Two 92 mm axial fans, 25 mm deep and 0.1 kg each, move air at 5 to 40 °C through an electronics case, and this part closes the rear end and carries them on its inner side. Seen from outside, their axes lie 174 mm right and 76 mm left of the middle, 64.5 mm above the floor's top face; each has M4 screws on an 82.5 mm square, an 88 mm air bore and a 34 mm hub. The cover lies 129 mm above the floor and the side walls are 501 mm apart, with M3 screws at 44.5 mm pitch, centred: 11 each through cover and floor, 13 mm in from the rear face, and three through each wall, 8.5 mm in; the walls' own flanges begin 20 mm in, all seams must conduct earth current, fingers must not reach the blades, and 400 are needed a year.

The part has to be a fan mount, a finger guard and an earthed end wall at once. One piece of 1.5 mm 5052-H32 sheet does all three, punched on a turret and bent on a press brake, and left bare so that its seams conduct.

Each grille is punched straight into the sheet: 120 holes of 5.2 mm, too small for a finger. At 7 mm pitch they leave 1.8 mm of metal, more than the sheet's thickness, so the webs survive punching. The open area is 120 x 21.2 = 2550 mm² a fan, about 0.4 of its 88 mm bore. Four 4.5 mm holes round each grille pass the M4 screws.

The edges turn inward as flanges 18 mm deep, which stop 2 mm short of the walls' flanges. They have 4.2 mm holes for M3 clinch nuts, because 1.5 mm of aluminium is too thin for a useful thread. Notches at the corners run 1 mm beyond the bend lines to keep the folds apart.

The model, in CadQuery:

```python
"""Fan panel, seen from outside: its outer face is z = 0, and y = 0 lies 2 mm below the floor's top face."""

import math

import cadquery as cq


def row(count, pitch):
    return [(i - (count - 1) / 2) * pitch for i in range(count)]


def around(centres, offsets):
    return [(a + u, b + v) for a, b in centres for u, v in offsets]


W = 504
H = 133
MID = H / 2
LID_T, T, BEND_R = 2, 1.5, 1.5
BEND = T + BEND_R
WALL_H = H - 2 * LID_T
PANEL_FLANGE = 18
PANEL_W = W - 2 * T
CORNER_RELIEF = 1
SCREW_PITCH, SCREW_EDGE = 44.5, 8.5
REAR_EDGE = 13
NUT_HOLE = 4.2
VENTS = (184, -86)
MIDDLE = sum(VENTS) / 2
LANES = (MIDDLE + 125, MIDDLE - 125)  # the fans' axes, from the panel's middle
M4_CLEAR = 4.5
END_ROW = row(11, SCREW_PITCH)
SIDE_ROW = row(3, SCREW_PITCH)
FAN = 92
FAN_HOLE = 5.2
GRILLE_PITCH = 7
FANS = [(y, MID) for y in LANES]
FAN_SCREWS = [(u, v) for u in row(2, 82.5) for v in row(2, 82.5)]
GRILLE = [(u, v) for u in row(12, GRILLE_PITCH) for v in row(12, GRILLE_PITCH) if u * u + v * v < (FAN / 2 - 3) ** 2]


def flange(edge, length, width, holes, inset):
    """A flange turned inward along y = edge, with holes for clinch nuts."""
    y, z = edge - BEND, -BEND  # centre of the bend
    outer, inner = BEND * math.sqrt(0.5), BEND_R * math.sqrt(0.5)
    nuts = (
        cq.Workplane("XZ", origin=(0, edge, 0))
        .pushPoints([(x, -inset) for x in holes])
        .circle(NUT_HOLE / 2)
        .extrude(T)
    )
    return (
        cq.Workplane("YZ")
        .moveTo(y, 0)
        .threePointArc((y + outer, z + outer), (edge, z))
        .lineTo(edge, -width)
        .lineTo(edge - T, -width)
        .lineTo(edge - T, z)
        .threePointArc((y + inner, z + inner), (y, -T))
        .close()
        .extrude(length / 2, both=True)
        .cut(nuts)
    )


def panel(openings, inset):
    """A shallow tray whose flanges lie inside walls, cover and floor."""
    notch = 2 * (BEND + CORNER_RELIEF)
    long = flange(WALL_H / 2, PANEL_W - notch, PANEL_FLANGE, END_ROW, inset)
    short = flange(PANEL_W / 2, WALL_H - notch, PANEL_FLANGE, SIDE_ROW, SCREW_EDGE)
    part = (
        cq.Workplane("XY", origin=(0, MID, 0))
        .rect(PANEL_W - 2 * BEND, WALL_H - 2 * BEND)
        .extrude(-T)
    )
    corners = (
        cq.Workplane("XY", origin=(0, MID, 0))
        .rarray(PANEL_W, WALL_H, 2, 2)
        .rect(notch, notch)
        .extrude(-T)
    )
    part = part.cut(corners).cut(openings)
    for side, angle in ((long, 0), (long, 180), (short, 90), (short, 270)):
        part = part.union(side.rotate((0, 0, 0), (0, 0, 1), angle).translate((0, MID, 0)))
    return part


openings = (
    cq.Workplane("XY")
    .pushPoints(around(FANS, GRILLE))
    .circle(FAN_HOLE / 2)
    .extrude(-T)
    .pushPoints(around(FANS, FAN_SCREWS))
    .circle(M4_CLEAR / 2)
    .extrude(-T)
)

result = panel(openings, REAR_EDGE)
```
